An intermediate gear in a robot's wrist drive needs a fixed axle that stands out from one wall of an iron housing. From the wall's face, a 16 mm bore runs 26 mm through the wall; outward, the 24 mm wide gear lies from 2 to 26 mm and turns on two ball bearings (15 x 35 x 11 mm) flush with its sides, and a cover plate stands at 59 mm. The gears before and after it lie in one line with it and each push with up to 850 N in the same direction, at about 2,400 rpm in grease; 400 are needed a year, and the gear must come off without removing the axle.

The two tooth forces add up to 1,700 N, 14 mm from the wall. That is 24 N m on a 16 mm shank, or 59 MPa, and much the same on the 15 mm journal. I take tempered 42CrMo4 bar, turned and then ground on both seats.

The shank is 16.04 mm at its upper limit and 25 mm long: pressed into the wall, 1 mm short of the far side. A 21 mm collar, 2 mm thick, stops it at the wall's face and sets the gear's position, since the first bearing's inner ring rests on it.

The journal is 14.99 mm, so the bearings slide on by hand. Their inner rings don't turn relative to the load, so they need no press there. A circlip at the free end holds them, and taking it off releases the gear.

The model, in build123d:

```python
"""Idler pin, along z: the wall's face is at z = -76 and its far side at -50, and the free end points to -z."""

import math
from dataclasses import dataclass
from build123d import *

TIGHT = 0.04
SNUG = 0.01
J4_WHEEL_X = -99
J4_WHEEL_W = 18
SMALL_BEARING = (15, 35, 11)
GEAR_BOSS_X = -76
BULKHEAD_X = -50
CUT = Mode.SUBTRACT


def closed(turns):
    """The face inside a chain of corners (one point) and arcs (three points), joined by lines."""
    edges = []
    for this, after in zip(turns, turns[1:] + turns[:1]):
        if len(this) == 3:
            edges.append(Edge.make_three_point_arc(*this))
        if (this[-1] - after[0]).length > 1e-6:
            edges.append(Edge.make_line(this[-1], after[0]))
    face = Face(Wire(edges))
    return face if face.normal_at().Z > 0 else -face


def outline(corners):
    """A polygon of (u, v) or (u, v, corner radius)."""
    points, turns = [Vector(c[0], c[1]) for c in corners], []
    for k, (corner, p) in enumerate(zip(corners, points)):
        if len(corner) == 2:
            turns.append([p])
            continue
        a, b = (points[k - 1] - p).normalized(), (points[(k + 1) % len(points)] - p).normalized()
        half, r = math.acos(a.dot(b)) / 2, corner[2]
        turns.append([p + a * r / math.tan(half), p + (a + b).normalized() * (r / math.sin(half) - r), p + b * r / math.tan(half)])
    return closed(turns)


def turned(profile, on=Plane.XY, mode=Mode.ADD):
    """Revolves a half section of (diameter, z) or (diameter, z, corner radius) about the plane's normal."""
    half = outline([(p[0] / 2, *p[1:]) for p in profile])
    return revolve(Plane(on.origin, on.x_dir, -on.y_dir) * half, Axis(on.origin, on.z_dir), mode=mode)


def chamfered(profile, size=0.8):
    """The same half section, drawn anticlockwise, with a lead-in on each outside corner."""
    out = []
    for k, (d, z) in enumerate(profile):
        p = Vector(d / 2, z)
        a, b = (Vector(q[0] / 2, q[1]) - p for q in (profile[k - 1], profile[(k + 1) % len(profile)]))
        c = min(size, a.length * 0.4, b.length * 0.4)
        if d and a.cross(b).Z < 0 and abs(a.dot(b)) < 1e-6 and c > 0.25:
            out += [(2 * q.X, q.Y) for q in (p + a.normalized() * c, p + b.normalized() * c)]
        else:
            out.append((d, z))
    return out


def sleeve(bore, d, a, b):
    return [(bore, a), (d, a), (d, b), (bore, b)]


def drill(*patterns):
    for h in patterns:
        mouth = [(h.d, -h.bore[1]), (h.bore[0], -h.bore[1]), (h.bore[0], 0)] if h.bore[1] else [(h.d, (h.d - h.sink) / 2),
                (h.sink, 0)] if h.sink else [(h.d, 0)]
        floor = [(0, -h.depth)]
        if h.blind:
            floor = [(0, -h.drilled - 0.3 * h.core)] + ([(h.core, -h.drilled), (h.core, -h.depth)] if h.pitch else [])
        tool = turned([*floor, (h.d, -h.depth), *mouth, (0, 0)], mode=Mode.PRIVATE)
        add([h.face.location * Pos(u, v) * tool for u, v in h.spots], mode=CUT)


@dataclass(frozen=True)
class Groove:
    """A groove from z upward, in a shaft or a bore of diameter d."""
    d: float
    root: float
    z: float
    w: float

    def cut(self):
        turned(sleeve(*sorted((self.root, self.d + math.copysign(1, self.d - self.root))), self.z, self.z + self.w), mode=CUT)


@dataclass(frozen=True)
class Circlip:
    """Sizes of a DIN 471 ring for a shaft, or of a DIN 472 ring for a bore."""
    d: float
    t: float
    root: float
    slot: float
    back: float
    lug: float
    gap: float
    eye: float

    def groove(self, z, way):
        """Beside a face at z, on the side that way points to."""
        return Groove(self.d, self.root, min(z, z + way * self.slot), self.slot)


CLIP_15 = Circlip(15, 1, 14.3, 1.1, 2.2, 3.6, 3.3, 1.7)
IDLER_SEAT_D = 16


def machined(profile, features, *patterns):
    """A turned piece with its grooves and its holes."""
    with BuildPart() as p:
        turned(profile)
        for feature in features:
            feature.cut()
        drill(*patterns)
    return p.part


IDLER_W = 2 * SMALL_BEARING[2] + 2
IDLER_X = J4_WHEEL_X + (J4_WHEEL_W - IDLER_W) / 2
IDLER_JOURNAL, IDLER_SHANK = SMALL_BEARING[0] - SNUG, IDLER_SEAT_D + TIGHT
IDLER_PIN = chamfered([(0, IDLER_X - 3.5), (IDLER_JOURNAL, IDLER_X - 3.5), (IDLER_JOURNAL, IDLER_X + IDLER_W), (21, IDLER_X + IDLER_W),
                       (21, GEAR_BOSS_X), (IDLER_SHANK, GEAR_BOSS_X), (IDLER_SHANK, BULKHEAD_X - 1), (0, BULKHEAD_X - 1)], 0.5)
IDLER_GROOVE = CLIP_15.groove(IDLER_X, -1)


def way(frame, x=0, y=0, z=1):
    return [round(v, 6) for v in ((frame * Pos(x, y, z)).position - frame.position).normalized()]


result = machined(IDLER_PIN, [IDLER_GROOVE])
```
